Datum: middle of the foot's inner edge, on the base plate; x lengthwise, y outward, z up.
- The part holds three cylindrical pumps of a floating robot, each with a soft leg outside.
- Pump axes run along y at x = -100, 0, 100, z = 37.5. The pumps are 68 mm across, and widen to 70 mm by a 1 mm cone that ends at y = 13. A collar on each pump bears at y = 0. They slide in from outside.
- Each pump has a 9 mm wide key underneath, out to a radius of 35 mm, and takes an M3 screw from below at y = 6.5.
- Loads per pump: 1 N m about its axis, and 1 N at a toe at y = 171.
- Base plate, all at y = 6.5: M3 screws at x = ±50, a round 3.4 mm hole at x = -10, slots at x = ±88. The plate's rim has a radius of 171.5 mm, centred 113 mm inside the datum; stay within it.
- Sea water. Weight costs draught.
- One a year.

Collar and cone fix the thickness at 13 mm. Each seat is 68.3 mm across, with a 1 mm cone at its mouth for the pump's shoulder. A keyway 9.3 mm wide takes the torque: 1 N m at about 34.5 mm is 29 N.

The outer pumps reach past the plate's rim. I let the rail's ends follow the rim and leave those two seats open there. They still wrap about half of each pump or more, and key and screw hold the rest. Above a knee the ends lean in, lower down at the front than at the rear.

The rail is 80 mm high, which leaves 8 mm over the middle seat. The two blocks between the seats are hollow, open below, and filled with buoyancy foam. Their walls are 1.6 mm at the inner and outer faces, 2.6 mm round the seats and up to 7 mm on top.

Nylon powder printing makes this length in one piece. It is built with the seats upright, so that they come out round. One peg at x = -10 sets the position, and two more line the rail up.

CAD program (FreeCAD, mm):

```python
"""Right rail."""

import FreeCAD as App
import Part
from FreeCAD import Vector

SIDES = (-1, 1)
FIT = 0.15
LEAD_IN = 0.5
M3_CLEAR = 3.4
INSERT_D = 4
INSERT_HOLE = 7
PITCH, AXIS_Z = 100, 42.5
PUMP_X = (-PITCH, 0, PITCH)
PLATE_D = 343
PLATE_T = 5
DOWEL_D = M3_CLEAR - 2 * FIT
DOWEL_L = 3
RAIL_DOWEL_X = (-88, 88)
DATUM_X = -10  # one more peg, in the rail's only round hole in the plate, places it lengthwise
FRAME_WALL = 1.6
FOOT_BOSS = 8
RAIL_IN, RAIL_T, RAIL_H, RAIL_CHAMFER = 113, 13, 80, 5
RAIL_FRONT, RAIL_REAR = (33, 148), (59, 163)  # height of the knee, radius at the top
RAIL_SCREW_X = (-PITCH / 2, PITCH / 2)
BAY_L, BAY_H = 60, 73
HOUSING_D = 70
WAIST_D = 68
KEEL_W = 9


def dowels(*places):
    """Pointed pegs, from z = 0 down."""
    pegs = []
    for x, y in places:
        shank = Part.makeCylinder(DOWEL_D / 2, DOWEL_L - LEAD_IN, Vector(x, y, LEAD_IN - DOWEL_L))
        point = Part.makeCone(DOWEL_D / 2 - LEAD_IN, DOWEL_D / 2, LEAD_IN, Vector(x, y, -DOWEL_L))
        pegs.append(shank.fuse(point))
    return pegs


def make_rail_foam():
    """Fills the bay between two seats of a rail, but for the boss of its screw."""
    half = RAIL_T / 2 - FRAME_WALL
    foam = Part.makeBox(BAY_L, 2 * half, BAY_H, Vector(-BAY_L / 2, -half, 0))
    cuts = [Part.makeBox(FOOT_BOSS, 2 * half, INSERT_HOLE + FRAME_WALL, Vector(-FOOT_BOSS / 2, -half, 0))]
    for side in SIDES:
        centre = Vector(side * PITCH / 2, -half, AXIS_Z - PLATE_T + FIT)
        cuts.append(Part.makeCylinder(HOUSING_D / 2 + FIT + FRAME_WALL, 2 * half, centre, Vector(0, 1, 0)))
    return foam.cut(cuts)


def make_right_rail():
    """The rail at +y, with its inner face on y = 0."""
    seat, rim, bay = WAIST_D / 2 + FIT, PLATE_D / 2, make_rail_foam()
    quarters = []
    for (knee, top), way in ((RAIL_FRONT, -1), (RAIL_REAR, 1)):
        points = [(0, 0), (way * rim, 0), (way * rim, knee), (way * top, RAIL_H), (0, RAIL_H), (0, 0)]
        profile = Part.Face(Part.makePolygon([Vector(x, -RAIL_IN, z) for x, z in points]))
        quarters.append(profile.revolve(Vector(0, -RAIL_IN, 0), Vector(0, 0, way), 90))
    outline = quarters[0].fuse(quarters[1])

    points = [(0, 0), (RAIL_T, 0), (RAIL_T, RAIL_H - RAIL_CHAMFER), (RAIL_T - RAIL_CHAMFER, RAIL_H), (0, RAIL_H), (0, 0)]
    section = Part.Face(Part.makePolygon([Vector(-rim, y, z) for y, z in points]))
    rail = section.extrude(Vector(2 * rim, 0, 0)).common(outline).removeSplitter()

    mouth, axis = (HOUSING_D - WAIST_D) / 2, AXIS_Z - PLATE_T + FIT
    along_y = Vector(0, 1, 0)
    rail = rail.cut([bay.translated(Vector(x, RAIL_T / 2, 0)) for x in RAIL_SCREW_X])
    for x in PUMP_X:
        rail = rail.cut(Part.makeCylinder(seat, RAIL_T, Vector(x, 0, axis), along_y))
        rail = rail.cut(Part.makeCone(seat, seat + mouth, mouth, Vector(x, RAIL_T - mouth, axis), along_y))
    for x in PUMP_X:
        rail = rail.cut(Part.makeCylinder(M3_CLEAR / 2, RAIL_T, Vector(x, RAIL_T / 2, 0)))
        # the keel's keyway
        width = KEEL_W + 2 * FIT
        corner = Vector(x - width / 2, 0, AXIS_Z - PLATE_T - HOUSING_D / 2)
        rail = rail.cut(Part.makeBox(width, RAIL_T, KEEL_W, corner))
    for x in RAIL_SCREW_X:
        rail = rail.cut(Part.makeCylinder(INSERT_D / 2, INSERT_HOLE, Vector(x, RAIL_T / 2, 0)))
    rail = rail.multiFuse(dowels(*[(x, RAIL_T / 2) for x in (DATUM_X, *RAIL_DOWEL_X)]))
    return rail.removeSplitter()


result = make_right_rail()
Part.show(result)
```
